We need the door under a robotic mower's battery. It carries the pack and closes the bay against wet grass and splashes. It comes off only when the battery is changed.

Datum: ground under the rear axle, x forward, z up, in mm. The chassis floor is flat at z 46. The bay's opening runs from x -31.5 to 41.5 and y ±59.5, with corners of 4.5. Eight pilot holes of 2.7, for thread-forming screws 3.5 × 13 with pan heads 2.9 high, are at (-44, ±32), (-20, ±72), (30, ±72) and (54, ±32). A foam seal, 3 thick, lies round the opening and should be squeezed to 2.

The pack measures 66 × 108 × 46 and weighs 350 g. Its centre is at x 5 and its underside at z 48. A soft foam pad, 50 × 50 and 4 thick, is squeezed to 3 above it. At 14 to 35 kPa that presses pack and door down with 35 to 90 N all the time. Jolts of three times the pack's weight put another 10 N on the door. Nothing may hang below z 38. We build 30,000 a year.

The load is small, and an even squeeze on the seal matters more than strength. Pad and jolts put up to 100 N on the plate. They load the middle 66 of the 98 mm between the front and rear screws. A plain 3 mm plate as wide as the pack is long would bend at 100 × (98 / 4 − 66 / 8) / (108 × 3² / 6) = 10 MPa, which is little for PP-GF30. I use a 3 mm plate of PP-GF30, moulded, with its upper face at z 44. Eight short standoffs reach up to the chassis floor at z 46. They stop the plate when the foam is at 2 mm, however hard the screws are turned. No two neighbouring screws are more than 64 mm apart, which keeps the plate from bowing between them.

A thin upright wall enters the opening with about 0.25 mm of play. It centres the door, keeps the seal from creeping inward and stiffens the plate.

Four ribs carry the pack at z 48, so a little water on the plate doesn't reach it. Four short walls, 8 mm higher than the ribs, hold it by its sides with about 0.1 mm of play at their roots. The door's underside is flat at z 41 and slides over grass. Only the eight screw heads stand out from it, down to z 38.1. That is 0.1 mm above the limit, so no screw with a higher head may be used.

CAD program (FreeCAD, mm):

```python
"""Battery hatch."""

import math
import FreeCAD as App
import Part
from FreeCAD import Vector

SIDES = (-1, 1)  # right, left
WALL = 3.0
FINE = 0.6  # draft of ribs and upright walls; standoffs and screw holes are straight
BOSS = 7.6
CLEAR = 3.9
TUB_WALL = 3.5
REAR_FLOOR = 46
BAY = [(-35, 63, 8), (45, 63, 8)]
HATCH, HATCH_Z, HATCH_SCREWS = [(-50, 78, 14), (60, 78, 14)], 41, [(-44, 32), (-20, 72), (30, 72), (54, 32)]
PACK = (66, 108, 46)
PACK_Z = 48
BAY_X = (BAY[0][0] + BAY[1][0]) / 2


def tan(angle):
    return math.tan(math.radians(angle))


def both(half):
    """The whole of an outline that is symmetric about the x axis."""
    return [*half, *((x, -y, *rest) for x, y, *rest in reversed(half) if y)]


def pairs(spots):
    return [(x, side * y, *rest) for x, y, *rest in spots for side in (SIDES if y else (1,))]


def grown(corners, by):
    """An outline with every side moved outward."""
    spots = [Vector(c[0], c[1], 0) for c in corners]
    way = math.copysign(1, sum(a.cross(b).z for a, b in zip(spots, spots[1:] + spots[:1])))
    out = []
    for k, corner in enumerate(corners):
        into = (spots[k] - spots[k - 1]).normalize()
        onward = (spots[(k + 1) % len(spots)] - spots[k]).normalize()
        spot = spots[k] + Vector(into.y + onward.y, -into.x - onward.x, 0) * (way * by / (1 + into.dot(onward)))
        radius = corner[2] if len(corner) > 2 else 0
        out.append((spot.x, spot.y, radius and max(radius + by * math.copysign(1, way * into.cross(onward).z), 0.5)))
    return out


def loop(corners, z=0):
    """A closed wire through corners (x, y, radius)."""
    spots, edges, ends = [Vector(c[0], c[1], z) for c in corners], [], []
    for k, (spot, corner) in enumerate(zip(spots, corners)):
        back = (spots[k - 1] - spot).normalize()
        ahead = (spots[(k + 1) % len(spots)] - spot).normalize()
        radius, half = corner[2] if len(corner) > 2 else 0, back.getAngle(ahead) / 2
        reach = radius / math.tan(half)
        middle = spot + (back + ahead).normalize() * (radius / math.sin(half) - radius) if radius else None
        ends.append((spot + back * reach, middle, spot + ahead * reach))
    for k, (start, middle, end) in enumerate(ends):
        if middle is not None:
            edges.append(Part.Arc(start, middle, end).toShape())
        edges.append(Part.LineSegment(end, ends[(k + 1) % len(ends)][0]).toShape())
    return Part.Wire(edges)


def prism(corners, z0, z1, draft):
    """An outline at z0 drawn to z1, narrowing by its draft."""
    far = grown(corners, -abs(z1 - z0) * tan(draft))
    return Part.makeLoft([loop(corners, z0), loop(far, z1)], True, True)


def pin(x, y, z0, z1, d):
    """A boss or a core pin, d across."""
    return Part.makeCylinder(d / 2, z1 - z0, Vector(x, y, z0))


def rib(a, b, z0, z1, thick=2.0):
    """A wall from a to b, thick at its root z0."""
    side = Vector(a[1] - b[1], b[0] - a[0], 0).normalize() * (thick / 2)
    return prism([(p[0] + k * side.x, p[1] + k * side.y) for p, k in ((a, -1), (b, -1), (b, 1), (a, 1))], z0, z1, FINE)


top, (long, wide) = HATCH_Z + WALL, (size / 2 + 1.1 for size in PACK[:2])
cradle = [((BAY_X + s * long, -30), (BAY_X + s * long, 30)) for s in SIDES] + [((BAY_X - 20, s * wide), (BAY_X + 20, s * wide)) for s in SIDES]

hatch = prism(both(HATCH), top, HATCH_Z, 1.5)
bosses = [pin(x, y, top - 1, REAR_FLOOR, BOSS) for x, y in pairs(HATCH_SCREWS)]
ribs = [rib((BAY[0][0] + 5, y), (BAY[1][0] - 5, y), top - 1, PACK_Z) for y in (-45, -15, 15, 45)]
# spigot inside the seal
spigot = prism(grown(both(BAY), -TUB_WALL - 0.3), top - 1, PACK_Z + 0.5, FINE)
spigot = spigot.cut(prism(grown(both(BAY), -TUB_WALL - 2.2), PACK_Z + 1, top - 2, FINE))
ribs += [rib(a, b, top - 1, PACK_Z + 8, 2) for a, b in cradle]
hatch = hatch.multiFuse(bosses + [spigot] + ribs).removeSplitter()
for x, y in pairs(HATCH_SCREWS):
    hatch = hatch.cut(pin(x, y, HATCH_Z, REAR_FLOOR, CLEAR))

result = hatch.removeSplitter()
Part.show(result)
```
